A channel nut needs something behind it to push it up against the channel's lips until its bolt is tight. Design that spring; 2,000,000 are needed a year.

- Datum: the nut's flat back, 19.7 mm wide. A round seat in it is 16.6 mm across at the mouth, 16.3 mm at the floor and 1.4 mm deep. Once the spring is in, the seat's rim is pushed inwards at four places, 90 degrees apart, to keep it there. It may arrive at any angle.
- The channel's floor is 18.8 mm from the back with the nut seated, and 16.8 mm with it pressed down for turning. The spring turns 90 degrees with the nut, clockwise seen from the slot, sliding on the floor.
- Push: at least 5 N seated, at most 15 N pressed down.
- A 12.7 mm bolt passes through the middle.
- Everything enters by a 22.2 mm slot.
- Indoor use, after damp storage.

The bolt needs the middle, so this is a coil. It is 1.2 mm hard-drawn wire, bought galvanised, coiled and stress relieved, which avoids plating a finished spring.

The open turns are 19.05 mm outside and clear the bolt by about 2 mm a side. There are 4 1/6 of them at 6.9 mm pitch. With the half turn that narrows to the seat, the rate is about 0.78 N/mm. Standing 31.1 mm out of the nut when free, the spring gives 9.6 N seated and 11 N pressed down, and is solid only at 7.2 mm.

The end turn is 16.2 mm outside, to drop into the seat. Winding the whole spring that small, with as many turns, would take nearly 19 N to press down. The wire enters the seat within 60 degrees and then lies flat for 285, so at least three of the four rim places catch it at any angle. The foot is a flat turn too, which slides on the floor. The winding is left hand, so the foot's cut end trails as the nut turns clockwise.

The model, in build123d:

```python
"""Spring, at its free length. Z = 0 is the underside of the foot; the nut's back is above it, at BACK_HEIGHT."""

from build123d import *

SEAT_DEPTH = 1.4
COIL_OD, WIRE, COIL_PITCH, OPEN_TURNS = 19.05, 1.2, 6.9, 4 + 1 / 6
COIL_R = (COIL_OD - WIRE) / 2
FLAT_ARC, RISE_AT = 285, -90  # the flat turn at each end, and where the open turns leave the foot
END_R = 7.5  # the end turn drops into the seat with 0.2 of play, and passes the bolt
NECK_R, NECK_PITCH = (COIL_R + END_R) / 2, 2.3  # the half turn that narrows to it
ENTRY_ARC = 60  # the wire's way into the seat
ENTRY_PITCH = SEAT_DEPTH * 360 / ENTRY_ARC
BACK_HEIGHT = OPEN_TURNS * COIL_PITCH + NECK_PITCH / 2 + WIRE
SPRING_LENGTH = BACK_HEIGHT + SEAT_DEPTH


def wire_path():
    """The spring's centre line, from the foot up."""
    neck_at, neck_z = RISE_AT - 360 * OPEN_TURNS, OPEN_TURNS * COIL_PITCH + WIRE / 2
    entry_at = neck_at - 180
    foot = CenterArc((0, 0, WIRE / 2), COIL_R, RISE_AT + FLAT_ARC, -FLAT_ARC)
    turns = Rot(Z=RISE_AT) * Helix(COIL_PITCH, OPEN_TURNS * COIL_PITCH, COIL_R, (0, 0, WIRE / 2), lefthand=True)
    neck = Rot(Z=neck_at) * Helix(NECK_PITCH, NECK_PITCH / 2, NECK_R, (COIL_R - NECK_R, 0, neck_z), lefthand=True)
    entry = Rot(Z=entry_at) * Helix(ENTRY_PITCH, SEAT_DEPTH, END_R, (0, 0, BACK_HEIGHT - WIRE / 2), lefthand=True)
    end = CenterArc((0, 0, SPRING_LENGTH - WIRE / 2), END_R, entry_at - ENTRY_ARC, -FLAT_ARC)
    return [curve.edge() for curve in (foot, turns, neck, entry, end)]


path = Wire(wire_path())
with BuildPart() as spring:
    with BuildSketch(Plane(path @ 0, z_dir=path % 0)):
        Circle(WIRE / 2)
    sweep(path=path, is_frenet=True)

result = spring.part
```
